- Ties the upper corners of two upright side plates and carries five spring strips that press carton sheets down.
- Side plates: 10 mm thick, inner faces 2,790 mm apart, each with an 11 mm hole on the piece's axis.
- The strips' clamps slide along the piece, 280 mm apart about the middle, and can be turned to any angle. They are bored to suit it.
- The clamps and strips weigh 7 kg together. Each strip can twist the piece with up to 5 N m, all in the same direction.
- Sag in the middle: 10 mm at most.
- Indoors, 60 a year.

Clamps that slide and turn call for a smooth round bar. Bright C45 is true enough as bought, so the rod is only sawn to 2,790 mm, drilled and tapped M10 in both ends, and oiled. The thread is 25 mm deep. A 30 mm screw through the 10 mm plate uses 20 mm of it.

Sag sets the diameter. At 30 mm the rod weighs 15.5 kg, or 152 N, and sags 5 x 152 x 2,790³ / (384 x 210,000 x 39,800) = 5.1 mm with hinged ends. The clamps sit near the middle and add about 3.3 mm, 8.4 mm in all. A 25 mm bar would sag about 14 mm.

The strips twist it with 25 N m in all. Only friction at its clamped end faces resists that. An M10 screw tightened to about 25 kN holds some 37 N m at each end, so no key or flat is needed.

The part in CadQuery (millimetres):

```python
"""Tie rod."""

import cadquery as cq

PITCH = {4: 0.7, 5: 0.8, 6: 1, 8: 1.25, 10: 1.5, 12: 1.75, 16: 2, 20: 1.5, 24: 3}
PLATE_IN = 1395
TIE_D = 30


def blind_thread(body, face, d, depth):
    """A tapped hole in the open part, drilled three pitches deeper than its thread."""
    drill = round(d - PITCH[d], 1)
    return body.faces(face).workplane().cboreHole(drill, d, depth, depth + 3 * PITCH[d])


d = TIE_D
length = 2 * PLATE_IN
thread = 10

bar = cq.Workplane("XY").circle(d / 2).extrude(length)
bar = blind_thread(bar, "<Z", thread, 2.5 * thread)
bar = blind_thread(bar, ">Z", thread, 2.5 * thread)

result = bar
```
